- Job: the main structural plate of a small racing quadcopter; it carries four motors and the body.
- Datum: middle of the four motors; x left, y to the tail, mm.
- Motors at ±74.25/±74.25: base 27 across, M3 screws 16 apart along the diagonal and 19 across it. A 6 mm clip and the shaft's end hang below each base.
- A guard of 14.55 inner radius stands round the outer half of each motor.
- M3 screws: ±10/−37, ±13/36, ±12/−70, ±26.5/22.
- 2.2 screws: ±18.8/−29, ±18.8/14, 0/49.5, 0/55.
- M2 screws for the speed controllers: ±42.4/−63.3, ±28.7/−60.4, ±46.3/50.9, ±35.8/41.7.
- Loads: 29 N upward, 6 outside any motor's axis, in a hard landing; 6.5 N of thrust a motor.
- Outdoors, dry, with crashes. Low cost matters more than the last grams.
- 5,000 a year.

The landing sets the section. A rear arm is 27.8 wide at its root, 66 from the load. At 3 thick its section modulus is 27.8 × 9 / 6 = 41.7 mm³, so 29 N gives 46 MPa. 7075-T6 yields near 500, which leaves the rest for crashes. Carbon would be lighter but dearer.

All four arms and the middle are one piece, so no joint lets a motor shift. The plate is routed from sheet; the window corners have a radius of 3, which a 2.5 cutter reaches easily.

The tips are rounded to 14.3, covering the 13.5 radius of the motor base and clearing the guard by 0.25. An 8 mm hole under each motor clears the clip and shaft end. M3 holes are 3.2; the M2 and 2.2 screws pass 2.4 holes. Four 16 × 11 windows along the middle take out about 6 g.

The part in build123d (millimetres):

```python
"""Main plate."""

from math import atan2, cos, degrees, radians, tan
from build123d import *

CLEAR_2 = 2.4
CLEAR_3 = 3.2
DIAGONAL = 210
HALF = DIAGONAL / 2 * cos(radians(45))
PLATE_Z = 22.5
PLATE_T = 3
TOP = PLATE_Z + PLATE_T
TIP_R, TIP_RELIEF = 14.3, 8
POSTS = [(10, -37), (13, 36)]
SPACERS = [(12, -70), (26.5, 22)]
FLOOR_WINDOWS, FLOOR_WINDOW = (-54, -17, 1, 19), (16, 11)
MAIN_OUTLINE = [(9, -78.5, 4), (17, -75.5, 10), (HALF, -74), (HALF, -60.5), (22.5, -44, 9), (22.5, 9, 12), (31, 19, 6), (83, 63.5), (62, 80), (19, 45, 6), (11.5, 47, 3), (11.5, 60, 3)]
MOTOR_HOLES = (16, 19)
ROTORS = {"front left": (1, -1, "CW", -53), "front right": (-1, -1, "CCW", 36), "rear right": (-1, 1, "CW", 38), "rear left": (1, 1, "CCW", -45)}  # x side, y side, hand, blade angle
COVER_BOSSES = [(18.8, -29), (18.8, 14)]
TAIL_FEET_Y = (49.5, 55)
ESC_LIFT = 3
ESC_FEET = (4, -10)
ESC_PLACES = {-1: (38.5, -62.5, -12), 1: (43.3, 48.3, 41)}  # front and rear on the left side: x, y, heading


def both(half):
    """An outline from its left half, where x is positive."""
    return [*half, *[(-x, *rest) for x, *rest in reversed(half) if x]]


def pairs(places):
    """Each place on the left and on the right side."""
    return [(side * x, *rest) for x, *rest in places for side in (1, -1)]


def oblong(w, h, r=0, x=0, y=0):
    return [(x + i * w / 2, y + j * h / 2, r) for i, j in ((1, -1), (1, 1), (-1, 1), (-1, -1))]


def legs(corners):
    """For each corner (x, y, radius): its point, the unit vectors that come in and go out, and its radius."""
    points = [Vector(*c[:2]) for c in corners]
    return [(p, (p - points[k - 1]).normalized(), (points[(k + 1) % len(points)] - p).normalized(), (*corners[k], 0)[2]) for k, p in enumerate(points)]


def outline(corners, plane=Plane.XY):
    """A face of straight lines with rounded corners."""
    spans = []
    for p, a, b, r in legs(corners):
        turn = radians(a.get_angle(b))
        back = r * tan(turn / 2)
        spans.append((p - a * back, p + (b - a).normalized() * (r / cos(turn / 2) - r) if back > 1e-6 else None, p + b * back))
    edges = []
    for k, (start, middle, end) in enumerate(spans):
        if middle is not None:
            edges.append(Edge.make_three_point_arc(start, middle, end))
        edges.append(Edge.make_line(end, spans[(k + 1) % len(spans)][0]))
    return Face(Wire(edges)).transform_shape(plane.reverse_transform)


def cut_all(outlines, start, end):
    """Cuts several outlines at once."""
    return extrude([outline(corners, Plane.XY.offset(start)) for corners in outlines], amount=end - start, dir=(0, 0, 1), mode=Mode.SUBTRACT)


def rod(d, start, end, places=((0, 0),), plane=Plane.XY, draft=0, mode=Mode.ADD):
    """Round pins along the plane's normal; they narrow toward the end by the draft."""
    length, way = abs(end - start), plane.z_dir * (1 if end > start else -1)
    seats = [Plane(plane.from_local_coords((x, y, start)), z_dir=way) for x, y in places]
    return add([Solid.make_cone(d / 2, d / 2 - length * tan(radians(draft)), length, s) if draft else Solid.make_cylinder(d / 2, length, s) for s in seats], mode=mode)


def bore(d, start, end, places=((0, 0),), plane=Plane.XY, draft=0):
    return rod(d, start, end, places, plane, draft, Mode.SUBTRACT)


def heading(sx, sy):
    return degrees(atan2(sy, sx))


def motor_place(sx, sy, z=0):
    """A motor's frame, with x pointing outward along the diagonal."""
    return Location((sx * HALF, sy * HALF, TOP + z), (0, 0, heading(sx, sy)))


def esc_place(sx, sy):
    x, y, angle = ESC_PLACES[sy]
    return Location((sx * x, y, TOP + ESC_LIFT), (0, 0, angle if sx > 0 else 180 - angle))


def spot(place, *point):
    """Where a point of a placed piece lies."""
    return tuple((place * Pos(*point)).position)


CORNERS = [rotor[:2] for rotor in ROTORS.values()]
RADIAL_HOLES, CROSS_HOLES = pairs([(MOTOR_HOLES[0] / 2, 0)]), [(0, side * MOTOR_HOLES[1] / 2) for side in (1, -1)]
ESC_HOLES = [spot(esc_place(*c), x, 0)[:2] for c in CORNERS for x in ESC_FEET]


def floor_holes(thickness):
    """The four windows, and the paired screw holes of the body."""
    bore(CLEAR_3, 0, thickness, pairs(POSTS + SPACERS))
    bore(CLEAR_2, 0, thickness, pairs(COVER_BOSSES))
    cut_all([oblong(*FLOOR_WINDOW, 3, y=y) for y in FLOOR_WINDOWS], 0, thickness)


tips = [Vector(sx * HALF, sy * HALF) for sx, sy in CORNERS]
with BuildPart() as plate:
    with BuildSketch() as shape:
        add(outline(both(MAIN_OUTLINE)))
        with Locations(tips):
            Circle(TIP_R)
        fillet([v for v in shape.edges().filter_by(GeomType.LINE).vertices() if any(abs((Vector(v) - t).length - TIP_R) < 0.01 for t in tips)], 4)
    extrude(amount=PLATE_T)
    bore(TIP_RELIEF, 0, PLATE_T, [(t.X, t.Y) for t in tips])
    bore(CLEAR_3, 0, PLATE_T, [spot(motor_place(*c), *hole)[:2] for c in CORNERS for hole in RADIAL_HOLES + CROSS_HOLES])
    bore(CLEAR_2, 0, PLATE_T, ESC_HOLES + [(0, y) for y in TAIL_FEET_Y])
    floor_holes(PLATE_T)

result = plate.part
```
